The tool flange of a robot wrist turns in a crossed roller bearing, 90 x 106 x 8 mm. This part holds the bearing's outer ring in the wrist and carries the seal in front of it. Heights are from the ring's front face.

- The ring sits in a 106 mm bore whose mouth is at 2 mm. The wrist's nose is 128 mm across there, with eight M3 threads on a 119 mm circle.
- The outer ring's face reaches from 96 to 106 mm in diameter. The inner ring must stay free.
- The seal, 100 x 110 x 5 mm, runs on the flange's 100 mm journal, between 2 and 8 mm up.
- The flange's tool face lies at 14 mm, and tools cover it.
- The bearing takes tipping moments up to 120 N·m.
- The part rides at the arm's far end. 50 a year.

Every face is round and concentric, so the part is turned from tube, then drilled and counterbored. Aluminium 6061-T6 keeps weight off the end of the arm.

A 105.96 mm spigot enters the bore and presses on the outer ring alone. It is 2.3 mm long, and the bore leaves only 2 mm, so the flange stands 0.3 mm clear of the wrist and the screws load the ring. If the flange touched first, the ring could creep.

The seal's 110 mm seat is open to the front, with its floor at 4.5 mm, so the lip runs within the journal. The 102 mm hole passes over the journal with 1 mm all round.

At 120 N·m the most loaded of the eight M3 screws takes 4 × 120 / (8 × 0.119) = 504 N. Their heads are sunk below the front face, which ends at 10 mm, 4 mm behind the tool face.

The web between spigot and flange is 2.2 mm thick, from the flange's underside at 2.3 mm to the seal seat's floor at 4.5 mm, and all the force on the ring passes through it. Tightened to the usual 1.2 N·m, eight M3 screws pull about 2 kN each, which is 16000 / (π × 110) = 46 N per mm round the seat. With a lever of 2.5 mm, from the spigot's 105 mm edge to the seat's 110 mm wall, that bends the web at 46 × 2.5 / (2.2² / 6) = 143 MPa, and 6061-T6 yields at about 276 MPa. With the seat's floor 1 mm lower, the web would be 1.2 mm thick and see 480 MPa.

The model, in build123d:

```python
"""Bearing retainer."""

import math
from collections import namedtuple
from build123d import *

Metric = namedtuple("Metric", "pitch hole head sink key")
Screws = namedtuple("Screws", "points m length grip")  # grip: from the joint face to the underside of the head


def ring(pcd, count, start=0):
    return [(pcd / 2 * math.cos(a), pcd / 2 * math.sin(a)) for a in (math.radians(start + 360 * k / count) for k in range(count))]


def facing(way, x=0, y=0, z=0):
    """The plane through a point that looks along an axis. Its own x is X, or Y where it looks along X."""
    normal = [(-1 if way[0] == "-" else 1) * (way[1] == axis) for axis in "XYZ"]
    return Plane((x, y, z), (0, 1, 0) if way[1] == "X" else (1, 0, 0), tuple(normal))


def level(z):
    return facing("+Z", z=z)


METRIC = {3: Metric(0.5, 3.4, 5.5, 6.2, 2.5), 4: Metric(0.7, 4.5, 7, 7.8, 3), 5: Metric(0.8, 5.5, 8.5, 9.5, 4), 6: Metric(1, 6.6, 10, 11, 5),
          8: Metric(1.25, 9, 13, 14.5, 6), 10: Metric(1.5, 11, 16, 17.5, 8), 12: Metric(1.75, 13.5, 18, 19.5, 10), 16: Metric(2, 18, 24, 26, 14),
          20: Metric(2.5, 22, 30, 33, 17), 24: Metric(3, 26, 36, 40, 19)}
SLIP = 0.04  # comes off a pilot or shaft that is pushed home by hand
CLAMP_ROOM = 0.3  # left under a cap that clamps a bearing ring, so that its screws load the ring
# The web under the seal's seat carries all the force on the ring
RETAINER = [(102, 0), (105, 0), (106 - SLIP, 0.5), (106 - SLIP, 2 + CLAMP_ROOM), (128, 2 + CLAMP_ROOM), (128, 9.5), (127, 10), (111, 10), (110, 9.5), (110, 4.5), (102, 4.5)]
RETAINER_SCREWS = Screws(ring(119, 8, 22.5), 3, 10, 3.5)


def turned(profile, plane=Plane.XY, mode=Mode.ADD):
    """Revolves a profile of (diameter, z) about the plane's normal."""
    section = Face(Wire.make_polygon([plane.from_local_coords((d / 2, 0, z)) for d, z in profile]))
    revolve(section, Axis(plane.origin, plane.z_dir), mode=mode)


def rod(d, z0, z1, plane=Plane.XY, points=((0, 0),), mode=Mode.ADD):
    with Locations(*[plane.location * Pos(x, y, (z0 + z1) / 2) for x, y in points]):
        Cylinder(d / 2, abs(z1 - z0), mode=mode)


def clear(plane, screws, sink=0):
    """Clearance holes above the joint face, with counterbores of that depth."""
    size = METRIC[screws.m]
    rod(size.hole, 0, screws.grip, plane, screws.points, Mode.SUBTRACT)
    if sink:
        rod(size.sink, screws.grip, screws.grip + sink, plane, screws.points, Mode.SUBTRACT)


profile = RETAINER
screws = RETAINER_SCREWS
face = 2
sink = 5

with BuildPart() as piece:
    turned(profile)
    clear(level(face), screws, sink)

result = piece.part
```
